Two bevel gears in a rover's differential turn up to 20° each way on one common line, and this part carries both. Measured along that line from the middle of the case, each gear's bronze bush has a 12 mm bore from 18.4 to 35.4 mm, and each of the two case lids has a 10 mm hole from 35.5 to 44.7 mm; other shafts end 16 mm to either side of the line, and nothing may pass 45 mm. At worst the teeth push each gear sideways with 2.8 kN at 21 mm from the middle, in opposite directions; the lower lid is put together on the bench, the upper one must come off for service, and ten are needed a year.

The two gears are pushed in opposite directions, so one pin through both lids lets the loads partly balance within it. Each lid then takes 2.8 × 21/39.5 = 1.5 kN. Bending where the gear load acts is about 1.5 kN × 18.4 mm = 28 N m, or 167 MPa in the 11.95 mm journal. I take 42CrMo4, which stands several times that, and turn it from bar.

A collar of 18 mm between the journals keeps the gears from moving inward, with 0.2 mm of play at each bush. It also stays 7 mm clear of the neighbouring shafts.

The ends differ on purpose. The lower one is 10.04 mm and is pressed into its lid. The upper one is 9.94 mm, so its lid slips on and off. The upper shoulder stops 0.3 mm short of the lid, which can therefore close on the case. Tapered tips lead both ends in, and the pin is 89 mm long, inside both lids.

The part in build123d (millimetres):

```python
"""Idler pin."""

from build123d import *

def half_section(points):
    """The half section of a round piece from (radius, z) or (radius, z, fillet) corners."""
    with BuildSketch(Plane.XZ) as section:
        Polygon(*[point[:2] for point in points], align=None)
        for r, z, radius in [point for point in points if len(point) == 3]:
            fillet(section.vertices().sort_by_distance((r, z, 0))[0], radius)
    return section.sketch


CASE_Z = 45
LID_Z = 38
LID_PILOT = 2.5
GEAR_FACE = 18.4
PIN_SEAT = LID_Z - LID_PILOT
IDLER_PIN = [(0, 0.5 - CASE_Z), (4.6, 0.5 - CASE_Z), (5.02, 1.5 - CASE_Z), (5.02, -PIN_SEAT), (5.975, -PIN_SEAT), (5.975, 0.2 - GEAR_FACE), (9, 0.2 - GEAR_FACE), (9, GEAR_FACE - 0.2),
             (5.975, GEAR_FACE - 0.2), (5.975, PIN_SEAT - 0.3), (4.97, PIN_SEAT - 0.3), (4.97, CASE_Z - 1.5), (4.5, CASE_Z - 0.5), (0, CASE_Z - 0.5)]    # pressed into the lower lid; the upper one slips over it

with BuildPart() as pin:
    revolve(half_section(IDLER_PIN), Axis.Z)

result = pin.part
```
